A drone's arm folds sideways on a hinge. In flight a ring round the hinge must hold it shut; the user opens it with one gloved hand and no tool.

Datum: x runs outwards along the arm from the fold.

- Two half shells, one on each side of the hinge, together form a cone: 50.2 mm across at x = 26, 48.6 mm at x = 59, 1.4 degrees a side.
- The outer shell carries a male thread M48 x 3 from x = 63.5 to 83. A 40 mm tube runs on outwards.
- Hinge ears stand out beside the cone up to x = 25.
- Bending in flight: up to 116 N m. It must not shake loose.
- To open, it moves out along the tube until the inner shell, which ends at x = 60, is free.
- Spray, fertiliser, dust. 1,800 a year.

The two half shells have to act as one, without play, so the ring wedges on their cone instead of merely surrounding it. At 1.4 degrees the cone holds by friction once drawn up.

I mould it in PA6-GF30, which stands fertiliser, with stock left in the bore. Cone, thread and ring groove are then cut in one chucking, so they run true to each other. At 1,800 a year a mould pays.

The mouth stands at x = 32, and the bore leaves 6.5 mm of room past the shell's end. The sleeve can therefore draw up another 6 mm before it reaches the ears, which closes the cone by 0.3 mm for scatter and wear.

The outside is 58 mm with 18 grip ribs, and leaves about 4 mm of wall round the cone. The outer lip is bored 40.6 mm for the tube. Its groove, 44.2 mm across, takes an O-ring of 2.5 mm cord that grips the tube against vibration.

CAD program (CadQuery, mm):

```python
"""Lock sleeve."""

import math
import cadquery as cq

DRAFT = 1.0
TUBE_D = 40
NOSE_L, NOSE_R, NOSE_TAPER, CONE_FROM = 60, 25.1, 1.4, 26  # the cone that the sleeve draws shut
LEAF_L = 83
LOCK_THREAD, LOCK_PITCH = 48, 3  # cut after moulding
LOCK_FROM = NOSE_L + 3
LOCK_GRIP = 0.04  # on the diameter: drawn up by hand, the sleeve stops by wedging on the cone
LOCK_TAKE_UP = 6  # thread that is left for scatter and wear, which closes the cone by 0.3
SLEEVE_FROM, SLEEVE_TO, SLEEVE_D, SLEEVE_RIBS = CONE_FROM + LOCK_TAKE_UP, 96, 58, 18
SLEEVE_LIP, SLEEVE_LIP_BORE = LEAF_L + LOCK_TAKE_UP + 0.5, TUBE_D + 0.6
RING_GROOVE_D = 44.2
RING_GROOVE_W = 3.3
RING_X = (SLEEVE_LIP + SLEEVE_TO) / 2


def tan(degrees):
    return math.tan(math.radians(degrees))


def turn_profile(points):
    """A solid of revolution about the x axis through (radius, x) points."""
    return cq.Workplane("XY").polyline([(x, r) for r, x in points]).close().revolve(360, (0, 0, 0), (1, 0, 0))


def across(x):
    """The plane across the arm at x, with y and z as its axes."""
    return cq.Workplane("YZ", origin=(x, 0, 0))


def lock_cone(x, play=0):
    """Radius and place of a point on the half shells: drafted up to CONE_FROM, then the cone that the sleeve draws shut."""
    return (NOSE_R - (x - CONE_FROM) * tan(NOSE_TAPER if x > CONE_FROM else DRAFT * 0.55) + play, x)


def sleeve_bore(thread_r):
    """From the mouth: a lead-in, the cone over both half shells, room for the leaf's thread, the sleeve's own, and the lip."""
    start, cone, clear = LOCK_FROM + LOCK_TAKE_UP, lock_cone(NOSE_L - 1, -LOCK_GRIP / 2), LOCK_THREAD / 2
    return [lock_cone(SLEEVE_FROM, 0.8), lock_cone(SLEEVE_FROM + 1, -LOCK_GRIP / 2), cone, (cone[0], start), (thread_r, start + 0.5 + clear - thread_r), (thread_r, SLEEVE_LIP),
            (SLEEVE_LIP_BORE / 2, SLEEVE_LIP), (SLEEVE_LIP_BORE / 2, SLEEVE_TO)]


def sleeve_room(moulded=False):
    """The sleeve's inside, or as moulded with stock for the lathe."""
    bore = sleeve_bore(LOCK_THREAD / 2)
    if moulded:
        bore = [(r - 0.15 - max(x - NOSE_L + 1, 0) * tan(DRAFT * 0.6), x) for r, x in sleeve_bore(LOCK_THREAD / 2 - 0.54 * LOCK_PITCH)]
    return turn_profile([(0, SLEEVE_FROM), *bore, (0, SLEEVE_TO)])


moulded = False

r, waist = SLEEVE_D / 2, LOCK_FROM + LOCK_TAKE_UP
outside = [(r - step - (x - SLEEVE_FROM) * tan(DRAFT * 0.6), x) for step, x in ((0, SLEEVE_FROM), (0, waist - 3), (1.2, waist + 1), (1.2, SLEEVE_LIP - 2), (4.6, SLEEVE_TO))]
sleeve = turn_profile([(0, SLEEVE_FROM), *outside, (0, SLEEVE_TO)])

# grip ribs
ribs = (
    across(SLEEVE_FROM)
    .polarArray(r - 0.5, 0, 360, SLEEVE_RIBS)
    .rect(3.4, 3.4)
    .extrude(waist - 4 - SLEEVE_FROM, taper=DRAFT)
)
sleeve = sleeve.union(ribs).cut(sleeve_room(moulded))
if not moulded:
    sleeve = sleeve.cut(across(RING_X - RING_GROOVE_W / 2).circle(RING_GROOVE_D / 2).extrude(RING_GROOVE_W))

result = sleeve
```
